Behind the slatted bezel of a battery case we need a plate that closes the front, holds the bezel and lets battery gas out. Measure from the centre of the case's front plane, with x to the right as seen from the front.

The case measures 435.6 × 130.1 inside, with 1.2 bend radii. Its turned-in rims fill the first 1.2 of depth, and M3 screws come through them at x −122, 0 and 122, z ±59.25.

The bezel's hooks are 12 wide and 1.6 thick. They stand at x −166, −61, 80 and 151, with outer faces at z ±55.3. Barbs of 0.8 point away from the centre and catch 2.6 behind the front plane. When someone pushes the bezel, props 10 high bear on the plate at z 0 and ±30.4.

We need 4,000 a year, for dry rooms up to 40 °C.

Between the rims and the hooks' barbs there is 1.4 of depth. A 1.2 mm sheet fits and leaves 0.2 for paint. It is DC01 steel, punched and powder coated.

The outline is 433.2 × 127.7, so each edge stays 1.2 from the case wall and clears the bend radius.

Six M3 threads are drawn backward as collars. That gives 2.2 of thread, where the plain sheet would give 1.2.

Eight windows, 12.6 × 4, take the hooks. Their outer edges lie at z ±55.3, where the barbs catch. A hook must bend inward by 0.8 to enter, and the window leaves it 2.4.

Gas leaves through twenty slots of 20 × 6, about 22 cm² in all. They lie in two rows at z ±44, between the windows and the places where the bezel's props bear, so the props always meet solid sheet.

The part in CadQuery (millimetres):

```python
"""Pack front plate. Its front face lies on z = 0, 1.2 behind the case's front plane, with +z out of the case; y here is the brief's z."""

import cadquery as cq


def grid(xs, ys):
    return tuple((x, y) for x in xs for y in ys)


WIDTH = 438
PACK_H = 132.5  # IEC 60297 bay of 3U
PACK_T = 1.2
PACK_SLOTS = 16
PLATE_T = 1.2  # the plate's sheet
FRONT_LUGS = grid((-122, 0, 122), (7,))
COLLAR_SIZE = 3
COLLAR_H = 1.0  # drawn and tapped collars
SLAT_PITCH = 7.6
SLAT_GAP = 4
PACK_HOOKS = (-166, -61, 80, 151)
HOOK_W = 12
HOOK_LEAN = 0.3
HOOK_WINDOW = (HOOK_W + 0.6, 4)
FRONT_SLOT = (20, 6)
GAS_VENTS = (40, 88, 10, 2)

# The hooks stand at the inner edge of a bezel's top and bottom slots, and lean outward by their draft.
slot_edge = (PACK_SLOTS - 1) / 2 * SLAT_PITCH - SLAT_GAP / 2
hook_line = slot_edge + HOOK_LEAN

windows = [(x, way * (hook_line - HOOK_WINDOW[1] / 2)) for x in PACK_HOOKS for way in (-1, 1)]
front_lugs = [(x, way * (PACK_H / 2 - inset)) for way in (-1, 1) for x, inset in FRONT_LUGS]

# Outline of an end panel, which clears the bends of the rim.
plate = (
    cq.Workplane("XY")
    .rect(WIDTH - 4 * PACK_T, PACK_H - 4 * PACK_T)
    .extrude(-PLATE_T)
    .edges("|Z")
    .fillet(1)
)

# The steel plate behind a bezel, with windows for its hooks
plate = (
    plate.faces(">Z")
    .workplane(origin=(0, 0, 0))
    .pushPoints(windows)
    .rect(*HOOK_WINDOW)
    .cutThruAll()
)

# Collars, drawn out of the back of the sheet that lies under the face.
collars = (
    cq.Workplane("XY")
    .pushPoints(front_lugs)
    .circle((COLLAR_SIZE + PLATE_T) / 2)
    .extrude(-(PLATE_T + COLLAR_H))
)
plate = (
    plate.union(collars)
    .faces(">Z")
    .workplane(origin=(0, 0, 0))
    .pushPoints(front_lugs)
    .hole(COLLAR_SIZE)
)

result = (
    plate.faces(">Z")
    .workplane(origin=(0, 0, 0))
    .rarray(*GAS_VENTS)
    .slot2D(*FRONT_SLOT)
    .cutThruAll()
)
```
